An 80 mm axial fan cools the electronics of a self-driving vehicle through its front door, at about knee height. We need the guard that keeps fingers out of it. It sits in a plastic frame, in a recess 78.6 mm square with 2 mm corners and 1.5 mm deep, and should end flush with the frame's face. Behind it the frame has a round opening of 74 mm, and the fan starts 12.5 mm behind the guard. The fan moves 64 m³/h in free air. The guard is wiped down often and gets knocked by trolleys. Sixty a year.

Fingers set the slot width and the fan wants open area, so I cut many narrow slots. Each is 3.5 mm wide, too narrow for a fingertip. They form a ring near the rim, four scallops and a small eye in the middle, with at least 2 mm of metal between them.

The blank is 78 mm square, which leaves 0.3 mm all round in the recess, and 1.5 mm thick to end flush. It is glued in, mostly at the corners, where the frame's ledge is widest. I choose stainless 304, laser-cut and powder-coated, so that a scratch from a trolley doesn't rust.

The open area is about 1,350 mm², or 31% of the frame's opening. The fan's full flow would need 13 m/s through that, so the real flow will be well below 64 m³/h. The temperature inside has to be tested.

CAD program (build123d, mm):

```python
"""Grille."""

import math
from build123d import *

def polar(r, angle, z=0):
    return (r * math.cos(math.radians(angle)), r * math.sin(math.radians(angle)), z)


SKIN = 1.5
GRILLE = 78
CUT = Mode.SUBTRACT

with BuildPart() as grille:
    with BuildSketch() as blank:
        RectangleRounded(GRILLE, GRILLE, 2)
        for angle in range(0, 360, 90):  # a rim, four scallops and an eye
            for points in ([polar(34, angle + a) for a in (6, 45, 84)], [polar(28.5, angle - 27), polar(20, angle), polar(28.5, angle + 27)],
                           [polar(13, angle + a) for a in (16, 45, 74)]):
                SlotArc(Edge.make_three_point_arc(*points), 3.5, mode=CUT)
    extrude(blank.sketch, SKIN)

result = grille.part
```
